The second wheel of a servo's gear train turns round a fixed tower, 8 mm across, that rises 4.7 mm above the wheel's underside and covers the motor's pinion. It is driven near its underside, at 9 mm centres, by a 13-tooth steel pinion (module 0.3, 25°, shift 0.5, 4.75 mm over the tips), 3.6 times slower, and carries 0.32 N m at stall; running free it turns at about 900 rpm, in grease. Above the tower it must turn a coaxial pinion with 11 teeth of module 0.3 (25°, shift 0.45), cut down to 3.57 mm across over the 1.7 mm of its foot, which starts 4.9 mm up. A gear passes over everything at 6.9 mm, and from 2.2 mm up another of 3.15 mm radius stands 9 mm off the axis. Annual quantity: 50,000.

Since the tower stands where a hub would be, the wheel is a cup: teeth round the rim, and the drive taken off at the closed top.

The 47 teeth are 2 mm wide and carry 0.32 / 0.00705 = 45 N, which 42CrMo4 at about 30 HRC takes without hardening. The cup is bored 8.5 mm, 0.25 mm clear of the tower all round. Outside it is 10.6 mm, which leaves a 1.05 mm wall and 0.55 mm to the neighbouring gear. Its height of 6.6 mm stays 0.3 mm below the gear above.

The top is 1.5 mm thick, with 11 broached serrations from 3.0 to 3.55 mm for the pinion's stub teeth. At stall they press with about 195 N on 4.5 mm², or 43 MPa. Cup and hole are made first, and the teeth are hobbed on that hole so that they run true to the pinion.

CAD program (CadQuery, mm):

```python
"""Second wheel."""

import math
import cadquery as cq


class Gear:
    def __init__(self, module, teeth, shift, tip_d):
        self.module, self.teeth, self.shift, self.tip_d = module, teeth, shift, tip_d


LEAD_IN = 0.3
SECOND_WHEEL = Gear(0.3, 47, -0.55, 14.35)
SECOND_PINION = Gear(0.3, 11, 0.45, 4.1)
PRESSURE_ANGLE, BACKLASH = 25, 0.01  # off the thickness of each tooth
FIRST_WHEEL_T = 0.8
SECOND_WHEEL_T = 2
OUTPUT_T = 4.5
CUP_D, CUP_BORE, CUP_TOP_T = 10.6, 8.5, 1.5
STUB = 0.45  # modules of tooth left outside the pitch circle where a pinion sits in its wheel
PRESS = 0.02
FLANGE_T = 0.2
FACE_GAP = 0.2
END_FLOAT = 0.1
TRAY_Z = 24.4
FIRST_Z = TRAY_Z + FLANGE_T
SECOND_Z = FIRST_Z + FIRST_WHEEL_T + FACE_GAP
OUTPUT_Z = SECOND_Z + SECOND_WHEEL_T + FACE_GAP
THIRD_WHEEL_Z = OUTPUT_Z + OUTPUT_T + FACE_GAP
CUP_H = THIRD_WHEEL_Z - FACE_GAP - END_FLOAT - SECOND_Z


def polar(r, degrees):
    return r * math.cos(math.radians(degrees)), r * math.sin(math.radians(degrees))


def root_d(gear):
    return gear.module * (gear.teeth - 2.5 + 2 * gear.shift)


def stub_d(gear):
    return gear.module * (gear.teeth + 2 * STUB)


def flank(gear, inner_d, outer_d, thinning):
    """(radius, half the tooth's width in degrees) from inner_d to outer_d."""
    alpha = math.radians(PRESSURE_ANGLE)
    base_r = gear.module * gear.teeth / 2 * math.cos(alpha)
    at_pitch = (math.pi / 2 + 2 * gear.shift * math.tan(alpha) - thinning / gear.module) / gear.teeth
    points = []
    for k in range(5):
        r = (inner_d + (outer_d - inner_d) * k / 4) / 2
        roll = math.acos(min(base_r / r, 1))
        points.append((r, math.degrees(at_pitch + math.tan(alpha) - alpha - math.tan(roll) + roll)))
    return points


def teeth_sketch(gear):
    """The outline of a spur gear, with a tooth on +x."""
    points = flank(gear, root_d(gear), gear.tip_d, BACKLASH)
    (root_r, root_half), (tip_r, tip_half), pitch = points[0], points[-1], 360 / gear.teeth
    outline = cq.Workplane("XY").moveTo(*polar(root_r, -root_half))
    for k in range(gear.teeth):
        a = k * pitch
        outline = (
            outline.spline([polar(r, a - half) for r, half in points[1:]], includeCurrent=True)
            .threePointArc(polar(tip_r, a), polar(tip_r, a + tip_half))
            .spline([polar(r, a + half) for r, half in points[-2::-1]], includeCurrent=True)
            .threePointArc(polar(root_r, a + pitch / 2), polar(root_r, a + pitch - root_half))
        )
    return outline.close()


def serration_bore(pinion):
    """The hole that is drilled in a wheel before it is broached."""
    return round(root_d(pinion) + 0.7 * pinion.module, 1)


def serration(pinion, tight):
    """Corners of the broached hole that takes a pinion's stub teeth."""
    points = flank(pinion, serration_bore(pinion), stub_d(pinion) - tight, BACKLASH + tight)[::2]
    tooth = [(r, -half) for r, half in points] + points[::-1]
    return [polar(r, k * 360 / pinion.teeth + a) for k in range(pinion.teeth) for r, a in tooth]


def serration_sketch(pinion, tight):
    """The broached hole: six corners to a tooth, round at tip and root."""
    corners = serration(pinion, tight)
    tip_r, root_r, pitch = (stub_d(pinion) - tight) / 2, serration_bore(pinion) / 2, 360 / pinion.teeth
    hole = cq.Workplane("XY").moveTo(*corners[0])
    for k in range(pinion.teeth):
        c = 6 * k
        hole = (
            hole.lineTo(*corners[c + 1])
            .lineTo(*corners[c + 2])
            .threePointArc(polar(tip_r, k * pitch), corners[c + 3])
            .lineTo(*corners[c + 4])
            .lineTo(*corners[c + 5])
            .threePointArc(polar(root_r, (k + 0.5) * pitch), corners[(c + 6) % len(corners)])
        )
    return hole.close()


cup = (
    cq.Workplane("XY")
    .circle(CUP_D / 2)
    .extrude(CUP_H)
    .edges(">Z")
    .chamfer(LEAD_IN)
    .union(teeth_sketch(SECOND_WHEEL).extrude(SECOND_WHEEL_T))
    .cut(cq.Workplane("XY").circle(CUP_BORE / 2).extrude(CUP_H - CUP_TOP_T))
    .cut(serration_sketch(SECOND_PINION, PRESS).extrude(CUP_H))
)

result = cup
```
